This is the fixed half of the robot's turntable. Datum: its axis, and the plane of the four pillars' tops on which it stands.

- Pillars: M8 threads 135 mm to each side, 110 ahead and behind.
- Bearing: outer ring 151 to 210 in diameter, underside 8 above the datum, twelve M8 screws from above on a 187 circle. The inner ring, 144 across at its underside, turns and must touch nothing.
- Gear servo: hangs below, 148 ahead of the axis, with a 50 pilot and four M5 screws on a 64 square. Its pinion starts 11 above the datum.
- The turning half above is 450 across and starts 29.5 up. Hide the gearing between the two.

The tower weighs about 900 N and tips with up to 230 N m. Cables rise through the middle. 30 a year.

Bearing, servo and pillars have to sit true to each other, since the teeth mesh across them. So one piece holds all three, milled from 6061 plate.

The floor is 10 mm thick out to a radius of 188 mm, just past the last screws of pillars and servo. Beyond that it thins to 5. At worst, with the tower tipping toward one pillar, that pillar carries about 900 N, 69 mm outside the bearing; over a strip 100 mm wide that makes about 37 MPa.

The bearing lies in a recess 2 mm deep, which centres it. That leaves 8 mm of thread for its M8 screws, one diameter, and the tipping moment adds only about 400 N to the worst of them. A 150 mm hole in the middle passes the cables and keeps clear of the inner ring.

A 5 mm rim rises to 28 mm, so a seam of 1.5 mm is left below the turning half and the gears are out of sight.

The part in FreeCAD (millimetres):

```python
"""Lower ring, about the turntable's axis. The plane of the pillars' tops is z = 520, and -y is ahead."""

import math
import FreeCAD as App
import Part
from FreeCAD import Vector

RAIL_X = 135
DECK_Z = 520
TABLE_Y = -35
TABLE_D = 450
TABLE_SEAM = 548
TABLE_RIM = 5
TABLE_FLOOR = 10
FLOOR_R = 188
SLEW_D = 210
SLEW_OUTER = 187
SLEW_HOLES = 12
SLEW_Z = DECK_Z + 8
RING_HOLE = 150
MODULE = 2
WHEEL_TEETH = 128
PINION_TEETH = 20
PINION_R = MODULE * (WHEEL_TEETH + PINION_TEETH) / 2
TABLE_SERVO_BOLTS = [(x, y) for x in (-32, 32) for y in (-32, 32)]
PILLARS = [(x, TABLE_Y + y) for x in (-RAIL_X, RAIL_X) for y in (-110, 110)]
SERVO_PILOT = 50
CLEAR = {2.5: 2.9, 3: 3.4, 4: 4.5, 5: 5.5, 6: 6.6, 8: 9}
Z = Vector(0, 0, 1)


def revolved(profile):
    """Revolves a profile (r, z) about the z axis."""
    points = [Vector(r, 0, z) for r, z in profile]
    face = Part.Face(Part.makePolygon(points + points[:1]))
    return face.revolve(Vector(0, 0, 0), Z, 360)


def polar(r, angle):
    return r * math.cos(math.radians(angle)), r * math.sin(math.radians(angle))


def ring_of(d, n):
    """n points on a bolt circle."""
    return [polar(d / 2, 180 / n + k * 360 / n) for k in range(n)]


def drills(d, spots, top):
    """Cylinders for through holes, from just over the face at z = top to just under the ring."""
    return [Part.makeCylinder(d / 2, top - DECK_Z + 1, Vector(x, y, DECK_Z - 0.5)) for x, y in spots]


r, floor = TABLE_D / 2, DECK_Z + TABLE_FLOOR
ring = revolved([
    (RING_HOLE / 2, DECK_Z),
    (r, DECK_Z),
    (r, TABLE_SEAM - 0.4),
    (r - 0.4, TABLE_SEAM),
    (r - TABLE_RIM, TABLE_SEAM),
    (r - TABLE_RIM, DECK_Z + TABLE_RIM),
    (FLOOR_R, DECK_Z + TABLE_RIM),
    (FLOOR_R, floor),
    (SLEW_D / 2 + 0.02, floor),
    (SLEW_D / 2 + 0.02, SLEW_Z),
    (RING_HOLE / 2, SLEW_Z),
])

holes = drills(SERVO_PILOT, [(0, -PINION_R)], floor)
holes += drills(8, ring_of(SLEW_OUTER, SLEW_HOLES), SLEW_Z)
holes += drills(CLEAR[8], [(x, y - TABLE_Y) for x, y in PILLARS], floor)
holes += drills(5, [(x, y - PINION_R) for x, y in TABLE_SERVO_BOLTS], floor)

result = ring.cut(holes)
Part.show(result)
```
